Two instrument doors turn on one upright line of 4 mm steel pins, and three identical plates fix these pins to the cabinet at the bottom, middle and top. With the origin on the pin's axis, x to the right and y to the back, each plate is held by two M3 screws at (-30, 27) and (-12, 27). The pin must stand rigidly in the plate, and a 9 mm nylon washer runs on it under each door. Someone leaning on an open door loads a pin sideways with up to 200 N, in any direction, 2.5 mm from the plate's face. The cabinet's side is 8 mm to the right of the axis. Reagents may drip here. That makes 900 plates a year.

Reagent drips and a welded pin both point to stainless 304, laser cut from 2 mm sheet. The shape is a lobe round the pin and a wide foot under the two screws, joined by a neck. The lobe is 12 mm across, so it supports the whole washer and stays 2 mm inside the cabinet's side.

The neck is the weakest section, about 8 mm wide. Loaded across, 11.4 mm away, it sees 200 x 11.4 / 22 = 104 MPa. Pulled lengthwise, 3.5 mm off the sheet's middle, it sees 200 x 3.5 / 5.4 = 130 MPa and 12 MPa of tension. The neck stands aslant, so this pull also passes 3.7 mm beside its middle, which adds 200 x 3.7 / 22 = 34 MPa and makes 176. At the worst angle the two loads make 204 MPa, the root of 104² + 176², against a yield of 205. Just above, where the neck turns towards the screws, it is 8.4 mm wide, but its middle lies 12.5 mm away and 5.4 mm aside. Across, that makes 200 x 12.5 / 23.5 = 106 MPa; lengthwise, 200 x 3.5 / 5.6 = 125, 12 of tension and 200 x 5.4 / 23.5 = 46, which is 183. Together they make 211 MPa: as drawn, the neck begins to yield at its inner edge and misses the load.

The outline's inner corner must move from (-6, 10) to (-14, 10). The neck is then about 14 mm wide, and its worst section, 17 mm away and 4.2 mm aside, sees 200 x 17 / 67 = 51 MPa across and 74 + 7 + 13 = 94 lengthwise, together about 107.

The pin's hole is cut undersize and reamed to 3.97 mm. The pin is pressed in, so it stands square, and then welded. The screw holes are 3.4 mm, which lets the three pins be brought into line before tightening.

The part in CadQuery (millimetres):

```python
"""Hinge plate."""

import cadquery as cq

HINGE_T = 2
HINGE_PIN = 4
PIN_PRESS = 0.03  # reamed under a pressed pin; the hinge pins are then welded to their plates
HINGE_BORE = HINGE_PIN - PIN_PRESS
HINGE_HOLES = [(-30, 27), (-12, 27)]
CLEARANCE = {2.9: 3.2, 3: 3.4, 4: 4.5}

plate = (
    cq.Workplane("XY")
    .polyline([(-6, -6), (6, -6), (6, 5), (-4, 20), (-4, 34), (-37, 34), (-37, 20), (-6, 10)])
    .close()
    .extrude(HINGE_T)
    .edges("|Z")
    .fillet(4)
    .faces(">Z")
    .workplane(origin=(0, 0, 0))
    .pushPoints(HINGE_HOLES)
    .hole(CLEARANCE[3])
    .pushPoints([(0, 0)])
    .hole(HINGE_BORE)
)

result = plate
```
